Three pins on an air bladder let a wafer settle parallel to the photomask in our contact aligner. This part stands on them and carries the loose wafer chuck on its top.

Heights are from the head's top face, angles counter-clockwise from the right.

- Pins: radius 20 mm, at 90, 210 and 330°. Each lifts with 6 N and ends in an adjustable M4 x 3 cup-point screw in this part.
- Springs: three, 3 mm across, at radius 24 and 60, 180 and 300°. Each pulls down with 3 N on a 2 mm cross pin, 2.8 mm up.
- Vacuum: a bellows seals against the underside at radius 21, -11°. The chuck's 2 mm feed hole lies at radius 10, at any angle.
- A 4 mm key at radius 14.5, 240° can rise 1.3 mm into the underside.

The underside rests at 1 mm and sinks to 0. The waiting chuck comes down to 5.2 mm. Everything turns and rises in a 57 mm hole. Clean room, wiped with isopropanol; 100 a year.

The chuck can be no more parallel than the face it stands on, so the top is lapped. Stainless 420 needs no coating, which would spoil that face.

The plate is a turned disc, 54 mm across, which leaves 1.5 mm all round in its hole. It is 3.6 mm thick. The 2 mm cross pins run through its middle, with 0.8 mm of steel above and below, and the M4 x 3 screws end 0.3 mm under the top, clear of the chuck. With the plate at rest its top lies at 4.6 mm, below the waiting chuck.

Vacuum comes up through a 2 mm hole and along a slot to a ring groove, 3.2 mm wide and 0.6 deep, at radius 10. The ring meets the chuck's feed hole however the chuck is turned.

Three 3.8 mm holes let the springs pass freely. A recess 5 mm wide and 1.5 mm deep clears the key. Three flats lie 24.5 mm from the centre. The cross pins' holes are reamed in a jig.

CAD program (FreeCAD, mm):

```python
"""Levelling plate. Heights are from the bench; the head's top face is at 139."""

import math
import FreeCAD as App
import Part
from FreeCAD import Vector

HEAD_D = 54
HEAD_TURN = 12
PIN_R = 20
PIN_ANGLES = (90, 210, 330)
HOLD_DOWN_R, HOLD_DOWN_ANGLES, HOLD_DOWN_HOLE, HOLD_DOWN_Z, ANCHOR_L = 24, (60, 180, 300), 3.8, (131.6, 141.8), 8
PORT_ANGLE = 11
SEAL_R = 21
KEY_R = 14.5
KEY_ANGLE = 252
LEVEL_PLATE, LEVEL_FLATS = (140, 143.6), 24.5
CHUCK_RINGS = (10, 20, 30)
DOG_D = 2
UP = Vector(0, 0, 1)


def polar(r, degrees, z=0):
    return Vector(r * math.cos(math.radians(degrees)), r * math.sin(math.radians(degrees)), z)


def bore(shape, d, span, *places):
    """Cut upright round holes at the given places."""
    height = span[1] - span[0]
    return shape.cut([Part.makeCylinder(d / 2, height, p + Vector(0, 0, span[0])) for p in places])


def slot(width, start, end, z):
    """A milled slot with round ends, between two centres."""
    along = (end - start).normalize()
    side = UP.cross(along) * (width / 2)
    cap = along * (width / 2)
    profile = Part.Wire([
        Part.makeLine(start - side, end - side),
        Part.Arc(end - side, end + cap, end + side).toShape(),
        Part.makeLine(end + side, start + side),
        Part.Arc(start + side, start - cap, start - side).toShape(),
    ])
    profile.translate(Vector(0, 0, z[0]))
    return Part.Face(profile).extrude(Vector(0, 0, z[1] - z[0]))


def make_ring(inside, outside, height):
    """A flat ring that stands on z = 0."""
    return Part.makeCylinder(outside / 2, height).cut(Part.makeCylinder(inside / 2, height))


(low, top), ring = LEVEL_PLATE, CHUCK_RINGS[0]

plate = Part.makeCylinder(HEAD_D / 2, top - low, Vector(0, 0, low))
plate.rotate(Vector(0, 0, 0), UP, 30)  # puts the seam where a flat removes it
plate = plate.makeChamfer(0.4, [e for e in plate.Edges if abs(e.CenterOfMass.z - top) < 1e-6])
plate = bore(plate, 4, LEVEL_PLATE, *[polar(PIN_R, angle) for angle in PIN_ANGLES])
plate = bore(plate, 5, (low, low + 1.5), polar(KEY_R, KEY_ANGLE - HEAD_TURN))

corners = [polar(2 * LEVEL_FLATS, angle, low) for angle in PIN_ANGLES]
flats = Part.Face(Part.makePolygon(corners + corners[:1])).extrude(Vector(0, 0, top - low))
plate = plate.common(flats)

# three springs of 3 N hold it down on its pins
plate = bore(plate, HOLD_DOWN_HOLE, LEVEL_PLATE, *[polar(HOLD_DOWN_R, angle) for angle in HOLD_DOWN_ANGLES])
dog_l = ANCHOR_L + 0.6
plate = plate.cut([
    Part.makeCylinder(DOG_D / 2, dog_l, polar(HEAD_D / 2 - dog_l, angle, HOLD_DOWN_Z[1]), polar(1, angle))
    for angle in HOLD_DOWN_ANGLES
])
plate = bore(plate, 2, LEVEL_PLATE, polar(SEAL_R, -PORT_ANGLE))
plate = plate.cut(slot(3, polar(ring, -PORT_ANGLE), polar(SEAL_R, -PORT_ANGLE), (top - 0.6, top)))

# meets the chuck's feed hole however the chuck is turned
groove = make_ring(2 * ring - 3.2, 2 * ring + 3.2, 0.6)
plate = plate.cut(groove.translated(Vector(0, 0, top - 0.6)))

result = plate.removeSplitter()
Part.show(result)
```
